This is one half of a small gearmotor's housing; 80,000 a year. Datum: output axis at the parting plane, X toward the nose, Z outward, mm.

- Output shaft: 6.5 journal between a collar at z 8.05 and a shoulder at 10.1; 200 rpm, 33 N at worst.
- Gears: the largest is 18.7 across, on the output axis.
- Fixed 2 mm pin at x -11.25, foot at z 8.2. The gear on it rests its back at z 4.0.
- Motor along X: 20 across, 15 over flats, front face at x -25.5, with a 6 mm boss.
- Other half: hexagonal holes, 1.62 over flats and 3.8 deep, at (8.4, ±8.7) and (-23.5, ±9.4). Tapping screws 1.7 across at (-23, ±6) reach 6.2 into this half.
- Retaining strap 1.4 thick: its bar pulls tailward with 5 N at x -30.
- Mounting: M3 at (-20, ±8.75), outer face at z 9.4, 2.8 hole at x 13.75.

So many positions in one piece call for moulding. ABS holds its size and takes tapping screws. Everything draws square to the parting plane: walls and bosses have 1 degree of draft, cored holes 0.6. The pegs, shaft hole, pin bore, ring, lug and hook are straight, but none is over 4.2 high, short enough to release.

Walls are 1.2. A raised ring lengthens the shaft's 6.6 hole to 1.6, of which 1.3 bears after the lead-in: 33/(6.5 x 1.3) = 4 MPa, which greased plastic bears at this speed.

A boss 4.4 across rises to z 4.05. It holds the pin over 3.85 mm after the lead-in, and its top is the gear's thrust face.

Four round pegs, 1.7 across and 3.5 long, press into the other half's hexagons. They bite on six flats, which forgives small errors. The rear pegs' bosses are cored from outside to avoid sink marks. Screw pilots are 1.25 across and 7.5 deep, so the screws never bottom.

The motor sits in a half-barrel with 1.1 walls at the flats. The strap's hook has a window under its lip, so the mould needs no slide there.

The model, in CadQuery:

```python
"""Case base."""

from math import radians, tan
import cadquery as cq

SIDES = (1, -1)
DRAFT, PIN_DRAFT = 1, 0.6  # degrees, on moulded walls and on core pins and ribs
PLAY = 0.2  # clearance fits in mouldings
JOURNAL_PLAY = 0.1
SLIP = 0.05  # shafts and pins in their sockets and bushes
LEAD_IN = 0.3  # on bores and shaft ends
BLEND = 0.3  # on moulded edges
PIN_D = 2
CASE_T, CASE_H, CASE_R, CASE_EDGE = 18.8, 23, 4.5, 0.6
CASE_WALL = 1.2
NOSE_X, CASE_END_X, NECK_END_X = 11.2, -25.5, -36.3
NECK_D, NECK_T = 22.4, 17.4
LUG_L, LUG_W, LUG_T, LUG_HOLE, LUG_HOLE_X = 5, 5, 2.6, 2.8, 13.75
MOUNT_X, MOUNT_PITCH, MOUNT_HOLE, MOUNT_BOSS = -20, 17.5, 3.2, 5.4
CASE_SCREW_AT = (-23, 6)
CASE_SCREW_BOSS = 4.6
CASE_SCREW_PILOT, CASE_SCREW_PILOT_DEPTH = 1.25, 7.5
NOSE_PEG, REAR_PEG, PEG_D, PEG_L, PEG_BOSS = (8.4, 8.7), (-23.5, 9.4), 1.7, 3.5, 3.8
PEG_CORE_D, PEG_CORE_DEPTH = 1.5, 6.5  # the rear pegs' bosses are cored from the outer face, and closed at the seam
RING_D, RING_H = 8.6, 0.4  # round the shaft
IDLER_BOSS_D, IDLER_FOOT = 4.4, 8.2  # round the idler pin, and from the seam to its foot
HOOK_X, HOOK_L, HOOK_W, HOOK_LIP, HOOK_T = -30, 2.5, 5, 1.3, 1.2
CASE_FACE = CASE_T / 2
CASE_FLOOR = CASE_FACE - CASE_WALL
JOURNAL_D = 6.5  # runs greased in the case itself, at 200 rpm at most
SPUR_MODULE, SPUR_PINION_TEETH, SPUR_WHEEL_TEETH = 0.75, 10, 20
IDLER_X = -SPUR_MODULE * (SPUR_PINION_TEETH + SPUR_WHEEL_TEETH) / 2
CROWN_DISC_T = 1.2
CROWN_ROOT_Z = -2.8
CROWN_BACK_Z = CROWN_ROOT_Z - CROWN_DISC_T
MOTOR_D = 20
MOTOR_AF = 15
CAN_EDGE = 1
FRONT_BOSS_D = 6
STRAP_T = 1.4


def both_sides(*points):
    return [(x, side * y) for x, y in points for side in SIDES]


def lean(height, angle=DRAFT):
    """How far a drafted wall moves over this height."""
    return height * tan(radians(angle))


def cored_hole(diameter, depth):
    """A hole up from z = 0, of this diameter at its far end."""
    return cq.Solid.makeCone(diameter / 2 + lean(depth, PIN_DRAFT), diameter / 2, depth)


def pin_bore(diameter, depth):
    """A straight bore up from z = 0, with a lead-in."""
    lead_in = cq.Solid.makeCone(diameter / 2 + LEAD_IN, diameter / 2, LEAD_IN)
    return cq.Workplane("XY").circle(diameter / 2).extrude(depth).union(cq.Workplane(obj=lead_in))


def bar(diameter, length, x):
    """A round bar along X, centred at this x."""
    return (
        cq.Workplane("XY")
        .cylinder(length, diameter / 2)
        .rotate((0, 0, 0), (0, 1, 0), 90)
        .translate((x, 0, 0))
    )


def case_block(inset, height):
    """The gearbox's drafted outline, this far inside its skin."""
    outline = (
        cq.Sketch()
        .push([((NOSE_X + CASE_END_X) / 2, 0)])
        .rect(NOSE_X - CASE_END_X - 2 * inset, CASE_H - 2 * inset)
        .reset()
        .vertices(">X")
        .fillet(CASE_R - inset)
        .reset()
    )
    return cq.Workplane("XY").placeSketch(outline).extrude(height, taper=DRAFT)


def neck_block(diameter, across, start, end):
    """Half of a flat-sided barrel along X, with drafted ends."""
    middle, length = (start + end) / 2, abs(end - start)
    return (
        cq.Workplane("XY", origin=(middle, 0, 0))
        .rect(length, 2 * diameter)
        .extrude(across / 2, taper=DRAFT)
        .intersect(bar(diameter, 2 * length, middle))
    )


def case_room():
    # The room for the gears, between the bosses
    room = case_block(CASE_WALL, CASE_FLOOR).faces(">Z").edges().fillet(BLEND)
    for point, diameter in ((NOSE_PEG, PEG_BOSS), (REAR_PEG, PEG_BOSS), ((MOUNT_X, MOUNT_PITCH / 2), MOUNT_BOSS), (CASE_SCREW_AT, CASE_SCREW_BOSS)):
        boss = cq.Solid.makeCone(diameter / 2, diameter / 2 + lean(CASE_FLOOR), CASE_FLOOR)
        room = room.cut(cq.Workplane("XY").pushPoints(both_sides(point)).eachpoint(boss))
    return cq.Workplane(obj=max(room.solids().vals(), key=lambda solid: solid.Volume()))


def case_half():
    """What base and cover share: shell, neck, nose lug, shaft bearing, mounting holes and strap hook."""
    lip_z = NECK_T / 2 + STRAP_T + PLAY
    lug = (
        cq.Workplane("XY", origin=(NOSE_X - CASE_WALL / 2, 0, 0))
        .box(LUG_L + CASE_WALL / 2, LUG_W, LUG_T / 2, centered=(False, True, False))
        .edges("|Z and >X")
        .fillet(CASE_EDGE)
    )
    half = (
        case_block(0, CASE_FACE)
        .faces(">Z")
        .edges("not <X")
        .fillet(CASE_EDGE)
        .union(neck_block(NECK_D, NECK_T, CASE_END_X + CASE_WALL / 2, NECK_END_X))
        .union(lug)
        .union(cq.Workplane("XY", origin=(0, 0, CASE_FACE)).circle(RING_D / 2).extrude(RING_H))
        .cut(case_room())
    )
    # seat of the size 130 motor and of its front boss
    half = half.cut(
        neck_block(MOTOR_D + PLAY, MOTOR_AF + PLAY, CASE_END_X + lean(MOTOR_AF / 2 - CAN_EDGE), NECK_END_X - CASE_WALL)
    ).cut(bar(FRONT_BOSS_D + PLAY / 2, 4 * CASE_WALL, CASE_END_X))
    # hook, with a window under its lip for the core
    hook = cq.Workplane("XY", origin=(HOOK_X - HOOK_L, 0, NECK_T / 2)).box(
        HOOK_L, HOOK_W, lip_z + HOOK_T - NECK_T / 2, centered=(False, True, False)
    )
    lip = cq.Workplane("XY", origin=(HOOK_X, 0, lip_z)).box(HOOK_LIP, HOOK_W, HOOK_T, centered=(False, True, False))
    window = cq.Workplane("XY", origin=(HOOK_X, 0, 0)).box(HOOK_LIP, HOOK_W, lip_z, centered=(False, True, False))
    half = half.union(hook).union(lip).cut(window).faces(">Z").edges("<X").chamfer(HOOK_T)

    journal_r = (JOURNAL_D + JOURNAL_PLAY) / 2
    journal_lead_in = cq.Solid.makeCone(journal_r + LEAD_IN, journal_r, LEAD_IN)
    return (
        half.cut(cq.Workplane("XY").circle(journal_r).extrude(CASE_T))
        .cut(cq.Workplane(obj=journal_lead_in).translate((0, 0, CASE_FLOOR)))
        .cut(cq.Workplane("XY").center(LUG_HOLE_X, 0).circle(LUG_HOLE / 2).extrude(LUG_T))
        .cut(
            cq.Workplane("XY")
            .pushPoints(both_sides((MOUNT_X, MOUNT_PITCH / 2)))
            .eachpoint(cored_hole(MOUNT_HOLE, CASE_FACE))
        )
    )


seat = SLIP - CROWN_BACK_Z
pegs = cq.Workplane("XY").pushPoints(both_sides(NOSE_PEG, REAR_PEG)).circle(PEG_D / 2).extrude(-PEG_L)
base = case_half().union(pegs).faces("<Z").edges().chamfer(LEAD_IN)
# the crown gear runs on this boss
idler_boss = cq.Solid.makeCone(IDLER_BOSS_D / 2, IDLER_BOSS_D / 2 + lean(CASE_FLOOR - seat), CASE_FLOOR - seat)
base = base.union(cq.Workplane(obj=idler_boss).translate((IDLER_X, 0, seat))).cut(
    pin_bore(PIN_D + SLIP / 2, IDLER_FOOT - seat).translate((IDLER_X, 0, seat))
)
base = base.cut(
    cq.Workplane("XY")
    .pushPoints(both_sides(CASE_SCREW_AT))
    .eachpoint(cored_hole(CASE_SCREW_PILOT, CASE_SCREW_PILOT_DEPTH))
)
base = base.cut(
    cq.Workplane("XY")
    .pushPoints(both_sides(REAR_PEG))
    .eachpoint(cored_hole(PEG_CORE_D, PEG_CORE_DEPTH))
    .rotate((0, 0, 0), (1, 0, 0), 180)
    .translate((0, 0, CASE_FACE))
)

result = base
```
